In a robot's wrist, three short shafts each carry a bevel gear in an oil-filled chamber and a belt pulley in the dry outside. Each needs a carrier that lets shaft, bearings and gear go in from the side as one unit.

Datum: the housing's outer face.

- Housing bore 65 H7, with four M5 threads on a 78 mm circle round it.
- Shaft: 15 mm, with two bearings 15 × 35 × 11 mm. The gear's back is 76 mm inside the face, and the pulley's hub begins 6 mm outside.
- Between the bearings the shaft has a 20 mm track for a lip seal 20 × 30 × 7 mm.
- The pulley's rim, 77 mm across, turns 9.5 mm outside the face.
- At one place a swinging housing also rides on this part: its bearing (65 mm bore) lies 26 to 39 mm inside and its lip seal 40 to 48 mm. Allow 3.5 kN.
- No oil may pass, inside or out.
- 4,500 a year.

Everything here is concentric, so it is a turned C45 sleeve. Its outside is 64.96 mm, which slides into the 65 mm bore. It is ground, because at one place a bearing sits and a seal lip runs directly on it. Grinding all three keeps them interchangeable. The sleeve slides into that bearing too, so low-strength retaining compound fixes the bearing's inner ring, and the sleeve can still be drawn.

The bearings sit at the two ends, 71 mm apart between middles, hard up to the gear and the pulley. The seal's seat lies just behind the inner bearing, so that bearing runs in oil and the outer one stays dry. A groove for a 2 mm O-ring, 13 to 16 mm inside the face, closes the outside. A chamfered nose leads the sleeve into the bore.

The flange is 90 mm across and 6 mm thick. With button heads of 2.75 mm on it, the screws end 0.75 mm short of the turning rim. A flange 1 mm thicker, or cap heads, would touch.

The model, in build123d:

```python
"""Cross sleeve. z leads out of the housing, whose outer face is at z = 122; at z = 0 the bevel gears' axes meet."""

import math
from collections import namedtuple
from functools import cache
from build123d import *

PLAY = 0.04  # on the diameter: the sleeve (g6) in its H7 bore
SNUG = 0.01
LEAD = -0.5  # in an outline, a corner's third number is a fillet, or a chamfer if it is negative
Bearing = namedtuple("Bearing", "bore d width")
B6202 = Bearing(15, 35, 11)
Reducer = namedtuple("Reducer", "flange_d step flange_t body_d length out_d pilot_d input_d ring_r ring_n ring_m sunk out_r out_n out_m kg")
WRIST_GEAR = Reducer(170, 5, 15, 140, 64, 104, 50, 30, 77, 12, 6, 6.5, 39, 8, 10, 6.5)
CROSS_SEAL = Bearing(20, 30, 7)
A4_X = 646
FORK_OUT = 122
MITRE_BACK = 46
SLEEVE_D = 65
SLEEVE_FLANGE = 90
SLEEVE_TOP = 128
SLEEVE_BOLT_R = 39


def polar(r, angle):
    return r * math.cos(math.radians(angle)), r * math.sin(math.radians(angle))


def up(z, x=0, y=0):
    return Pos(x, y, z)


def spots(frame, points):
    return [frame * Pos(*point) for point in points]


def ring(frame, r, count, first=0):
    return spots(frame, [polar(r, first + k * 360 / count) for k in range(count)])


def corners(points):
    """An outline's corners worked out: for each, the point alone, a chamfer's two points, or an arc's start, middle and end."""
    out = []
    for k, point in enumerate(points):
        here, size = Vector(*point[:2]), point[2] if len(point) > 2 else 0
        a, b = ((Vector(*points[i % len(points)][:2]) - here).normalized() for i in (k - 1, k + 1))
        if size > 0:
            half = math.radians(a.get_angle(b)) / 2
            out.append([here + a * size / math.tan(half), here + (a + b).normalized() * (size / math.sin(half) - size), here + b * size / math.tan(half)])
        else:
            out.append([here - a * size, here - b * size] if size else [here])
    return out


def traced(runs, frame=Pos()):
    """A sketch through runs of points: three are an arc, and straight lines join the rest."""
    with BuildSketch(Plane(frame)) as sketch:
        with BuildLine():
            for run, following in zip(runs, runs[1:] + runs[:1]):
                if len(run) == 3:
                    ThreePointArc(*run)
                elif len(run) == 2:
                    Line(*run)
                if (Vector(run[-1]) - Vector(following[0])).length > 1e-6:
                    Line(run[-1], following[0])
        make_face()
    return sketch.sketch


def outline(points, frame=Pos()):
    return traced(corners(points), frame)


def turned(profile, frame=Pos(), mode=Mode.ADD):
    """Revolves (radius, height) corners about the frame's z."""
    revolve(outline(profile, frame * Rot(90, 0, 0)), Axis(frame.position, Plane(frame).z_dir), mode=mode)


def tube(bore, d, z0, z1, edge=0):
    return [(bore / 2, z0, edge if bore else 0), (d / 2, z0, edge), (d / 2, z1, edge), (bore / 2, z1, edge if bore else 0)]


def drilled(places, d, depth, above=0):
    """Holes into the face at each place; above clears what stands over it, as a spot face does."""
    with Locations(*[place * up(above) for place in places]):
        Cylinder(d / 2, depth + above, align=(Align.CENTER, Align.CENTER, Align.MAX), mode=Mode.SUBTRACT)


def clear(m):
    """ISO 273, medium."""
    return {3: 3.4, 4: 4.5, 5: 5.5, 6: 6.6, 8: 9, 10: 11, 12: 13.5, 16: 17.5}[m]


def housing_r(bearing):
    return (bearing.d - SNUG) / 2


def grooved(*grooves):
    for d, z0, z1 in grooves:
        turned(tube(d, d + 30, z0, z1), mode=Mode.SUBTRACT)


def bearing_seat(bearing, mouth, inward):
    """Part of a sleeve's inside, from its mouth on; inward is 1 or -1 along z."""
    return [(housing_r(bearing), mouth, LEAD), (housing_r(bearing), mouth + inward * bearing.width)]


def seal_seat(seal, mouth, floor, end):
    """The same for a seal, with the narrower bore that runs on behind it."""
    return [(seal.d / 2, mouth, LEAD), (seal.d / 2, floor), (seal.d / 2 - 2, floor), (seal.d / 2 - 2, end)]


SLEEVE_R = (SLEEVE_D - PLAY) / 2
CROSS_SEAL_Z = MITRE_BACK + B6202.width + CROSS_SEAL.width + 2
CROSS_SLEEVE = [(SLEEVE_R, MITRE_BACK, -1), (SLEEVE_R, FORK_OUT), (SLEEVE_FLANGE / 2, FORK_OUT, LEAD), (SLEEVE_FLANGE / 2, SLEEVE_TOP, LEAD), *bearing_seat(B6202, SLEEVE_TOP, -1),
                *seal_seat(CROSS_SEAL, MITRE_BACK + B6202.width, CROSS_SEAL_Z, SLEEVE_TOP - B6202.width)[::-1], *bearing_seat(B6202, MITRE_BACK, 1)[::-1]]
CROSS_GROOVE, CENTRE_GROOVE, PILOT_GROOVE = ((d - 3.2, z, z + 2.8) for d, z in ((SLEEVE_D, FORK_OUT - 16), (SLEEVE_D, A4_X + 24), (WRIST_GEAR.pilot_d, FORK_OUT - 16)))  # ISO 3601-2, for a 2 mm cord


@cache
def make_cross_sleeve():
    with BuildPart() as sleeve:
        turned(CROSS_SLEEVE)
        grooved(CROSS_GROOVE)
        drilled(ring(up(SLEEVE_TOP), SLEEVE_BOLT_R, 4, 45), clear(5), SLEEVE_TOP - FORK_OUT)
    return sleeve.part


result = make_cross_sleeve()
```
